The right end of a shear's blade beam needs a guided block that takes a link's pull of 2,200 N, 41 mm outside its outer face, over 114 mm of vertical travel; 300 a year. Inward from that face and up from the link pin, beam down: the pin has an M16 tail 20 long; front and rear guide strips, 40.04 apart, cover 0 to 20 inward and 36 to 301 up; the 15 mm beam plate butts on at 60 inward, 69 to 200 up, near the guides' centre plane; and a 12 mm spring lug, its back 40 behind that plane, is welded on at 27 to 53 inward. Sideways float is 0.5 mm, a strap crosses 2 mm outside the face above, the beam is lowered in from the top, and the 40 mm cutter for the blade's seat runs 16 mm past the plate's end.

The running faces must be true to the blade's seat, so the block is sawn from S355 bar, welded to the beam, and finish-milled with it.

It is 40 mm wide between the guides, with 0.02 mm of play a side, and 60 mm from outer to inner face. It stands 255 mm tall, from 44 below the pin to 211 above. That takes in the whole end of the beam plate and keeps 175 mm in the guides with the beam down.

From 20.5 mm inward the rear is 8 mm thicker. This heel meets the rear strip's edge, which gives the 0.5 mm float, and it carries the spring lug.

The pin's M16 thread is blind, 24 mm deep. The seat's cutter runs out in the inner front corner, 24 mm short of the running faces. Chamfers of 3 mm at the foot lead the block into the guides, and one on the top outer edge leads it past the strap.

The model, in FreeCAD:

```python
"""Right slider. The origin is the foot of the outer face, on the guides' centre plane and 43.75 below the link pin; x runs outward, y to the rear."""

import math

import FreeCAD as App
import Part
from FreeCAD import Vector

TABLE_Z = 900
CUT_Y = -15
RAKE = 3
SHAFT_Z = 690
CUTTER_R = 20  # the face mill for which the seats of the welded bed and beam leave room
POST_IN = 1060
POST_T = 20
POST_OUT = POST_IN + POST_T
END_FLOAT = 0.5  # of shaft, beam and links, each way
BLADE_L, BLADE_H, BLADE_T = 2030, 60, 10
BLADE_BEVEL, BLADE_GAP, OVERLAP, REBATE = 5, 0.08, 2, 3
BLADE_SEAT = BLADE_H - (BLADE_T - REBATE) * math.tan(math.radians(BLADE_BEVEL))  # from the edge to the shoulder
EDGE_Z = TABLE_Z - OVERLAP - BLADE_L / 2 * math.tan(math.radians(RAKE))  # the upper edge at mid length
BEAM_FRONT = CUT_Y + BLADE_GAP + BLADE_T - REBATE
SEAT_RUN = BLADE_L / 2 + 2  # how far the centre of the seat's cutter goes each way
SLIDER_IN, SLIDER_W, SLIDER_HEEL, SLIDER_Z = 1020, 40, 8, 795
SLIDER_TOP = {-1: 950, 1: 1050}
SLIDER_LEAD = 3  # chamfers that lead into the gibs and past the strap
GIB_W = POST_T
THROW = 72
CRANK_ANGLE = 28
PIN_THREAD = 16
PIN_TAP = 24
LINK_L = 215


def wrist_height(angle):
    """Height of the wrist pins with the cranks so many degrees ahead of bottom dead centre."""
    a = math.radians(angle)
    return SHAFT_Z - THROW * math.cos(a) + math.sqrt(LINK_L**2 - (THROW * math.sin(a)) ** 2)


WRIST_Z = wrist_height(CRANK_ANGLE)
PITCH = {6: 1, 8: 1.25, 10: 1.5, 12: 1.75, 16: 2}
TAP_DRILL = {6: 5, 8: 6.8, 10: 8.5, 12: 10.2, 16: 14}


def drill_point(d):
    return d / 2 / math.tan(math.radians(59))


def blind_thread(d, depth):
    """The room of a tapped hole, down from z = 0."""
    down = Vector(0, 0, -1)
    core = TAP_DRILL[d] / 2
    core_depth = depth + 3 * PITCH[d]  # the tap drill runs three pitches past a blind thread
    thread = Part.makeCylinder(d / 2, depth, Vector(0, 0, 0), down)
    drill = Part.makeCylinder(core, core_depth, Vector(0, 0, 0), down)
    point = Part.makeCone(core, 0, drill_point(2 * core), Vector(0, 0, -core_depth), down)
    return thread.multiFuse([drill, point]).removeSplitter()


def seat_sweep():
    """What the cutter clears for the upper blade, along the edge and up from it. It runs out in both sliders."""
    sweep = Part.makeBox(
        2 * (SEAT_RUN + CUTTER_R), CUTTER_R + BLADE_SEAT, SLIDER_W, Vector(-SEAT_RUN - CUTTER_R, -CUTTER_R, 0)
    )
    return sweep.makeFillet(CUTTER_R, [e for e in sweep.Edges if e.BoundBox.ZLength > 1])


def seat_floor(side):
    """The floor of the upper blade's seat, in a slider's coordinates."""
    origin = Vector(-side * POST_OUT, BEAM_FRONT + REBATE, EDGE_Z - SLIDER_Z)
    return App.Placement(origin, App.Rotation(Vector(0, 1, 0), -RAKE) * App.Rotation(Vector(1, 0, 0), 90))


side = 1

half, inner, heel = SLIDER_W / 2, SLIDER_IN - POST_OUT, -GIB_W - END_FLOAT
height = SLIDER_TOP[side] - SLIDER_Z
section = [(inner, -half), (0, -half), (0, half), (heel, half), (heel, half + SLIDER_HEEL), (inner, half + SLIDER_HEEL)]
points = [Vector(side * x, y, 0) for x, y in section[::side]]
block = Part.Face(Part.makePolygon(points + points[:1])).extrude(Vector(0, 0, height))

lead_edges = []
for e in block.Edges:
    c = e.CenterOfMass
    at_foot = abs(c.z) < 1e-4 and abs(abs(c.y) - half) < 1e-4
    at_top = abs(c.z - height) < 1e-4 and abs(c.x) < 1e-4
    if at_foot or at_top:
        lead_edges.append(e)
block = block.makeChamfer(SLIDER_LEAD, lead_edges)

block = block.cut(seat_sweep().transformed(seat_floor(side).toMatrix()))

pin_place = App.Placement(Vector(0, 0, WRIST_Z - SLIDER_Z), App.Rotation(Vector(0, 0, 1), Vector(side, 0, 0)))
block = block.cut(blind_thread(PIN_THREAD, PIN_TAP).transformed(pin_place.toMatrix()))

result = block
Part.show(result)
```
